Three idler gears share the load in the last stage of a small planetary gearbox. Datum: the lower thrust washer's face; sizes in mm.

- Steel pin, 2 across, 10.5 from the gearbox's axis.
- Thrust washers at 0 and 6.2; the gear turns freely between them.
- Brass sun inside: 17 teeth, module 0.5, 20°, with teeth from −0.4 to 5.8 at its lowest.
- Aluminium ring outside: 67 teeth, roots 34.75 across, longer than the gear at both ends.
- Pillars 5.5 across stand 11.2 from the pin's centre.
- At peak, 12 N from the sun and 19 N on the pin; about 170 rpm on the pin; greased.
- Little play: the output's lost motion starts here.
- 300 a year, three for each gearbox.

Sun and ring fix the tooth count: (67 − 17) / 2 = 25. The gear is acetal, which runs well on steel, brass and aluminium. It is turned from rod, reamed and hobbed.

The face is 6 mm wide, which leaves 0.2 mm of end play between the washers. At worst 5.6 mm of it meets the sun, and the teeth see 12 / (5.6 × 0.5 × 0.34) = 13 MPa, low for acetal. The bore bears on the pin with 19 / (2 × 5.4) = 1.8 MPa, so it needs no bush.

Play is kept small in two places: the bore is reamed to 2.03 mm, and each tooth is thinned by only 0.03 mm. The tips are 13.4 mm across and clear the ring's roots by 0.175 mm. Both ends are chamfered 0.3 mm, so the gear slides into mesh from the end.

CAD program (FreeCAD, mm):

```python
"""Second planet gear."""

import math
import FreeCAD as App
import Part
from FreeCAD import Vector

LEAD_IN = 0.3
MODULE, PRESSURE_ANGLE = 0.5, 20
PLANET_TEETH = 25
PLANET_OD = 13.4
BACKLASH = 0.03  # taken off each tooth
FACE_2 = 6
PIN_HOLE = 2.03


def polar(radius, angle):
    return Vector(radius * math.cos(math.radians(angle)), radius * math.sin(math.radians(angle)), 0)


def gear_outline(teeth, tip_d, thinning):
    """Involute spur teeth with one tooth on +x; the roots are rounded below the base circle."""
    pitch_r, alpha = MODULE * teeth / 2, math.radians(PRESSURE_ANGLE)
    root_r = pitch_r - 1.25 * MODULE
    base_r = pitch_r * math.cos(alpha)

    def half_angle(r):
        roll = math.acos(min(base_r / r, 1))
        at_pitch = (math.pi * MODULE / 2 - thinning) / (2 * pitch_r)
        return math.degrees(at_pitch + math.tan(alpha) - alpha - math.tan(roll) + roll)

    start_r, tip_r, step = max(base_r, root_r), tip_d / 2, 360 / teeth
    radii = (start_r, start_r + 0.4 * (tip_r - start_r), tip_r)
    tip, foot = half_angle(tip_r), half_angle(start_r)
    edges = []
    for middle in (k * step for k in range(teeth)):
        rising = [polar(r, middle - half_angle(r)) for r in radii]
        falling = [polar(r, middle + half_angle(r)) for r in reversed(radii)]
        crest = [polar(tip_r, middle + a) for a in (-tip, 0, tip)]
        root = [polar(start_r, middle + foot), polar(root_r, middle + step / 2),
                polar(start_r, middle + step - foot)]
        for points in (rising, crest, falling, root):
            edges.append(Part.Arc(*points).toShape())
    return Part.Face(Part.Wire(edges))


def rims(part, diameter, *levels):
    """The edges of that diameter about the axis, at those heights."""
    return [e for e in part.Edges
            if isinstance(e.Curve, Part.Circle)
            and abs(2 * e.Curve.Radius - diameter) < 1e-4
            and math.hypot(e.Curve.Center.x, e.Curve.Center.y) < 1e-4
            and any(abs(e.Curve.Center.z - z) < 1e-4 for z in levels)]


def spur_gear(teeth, outside, face_width):
    """Teeth on a blank that is chamfered at both ends, so that they slide into mesh."""
    blank = Part.makeCylinder(outside / 2, face_width)
    blank = blank.makeChamfer(LEAD_IN, rims(blank, outside, 0, face_width))
    # turn the seam of the blank into a gap between two teeth
    blank.rotate(Vector(0, 0, 0), Vector(0, 0, 1), 180 / teeth)
    outline = gear_outline(teeth, outside + MODULE / 2, BACKLASH)
    return blank.common(outline.extrude(Vector(0, 0, face_width)))


face_width = FACE_2

gear = spur_gear(PLANET_TEETH, PLANET_OD, face_width)
gear = gear.cut(Part.makeCylinder(PIN_HOLE / 2, face_width + 2, Vector(0, 0, -1)))
gear = gear.makeChamfer(LEAD_IN, rims(gear, PIN_HOLE, 0, face_width))

result = gear
Part.show(result)
```
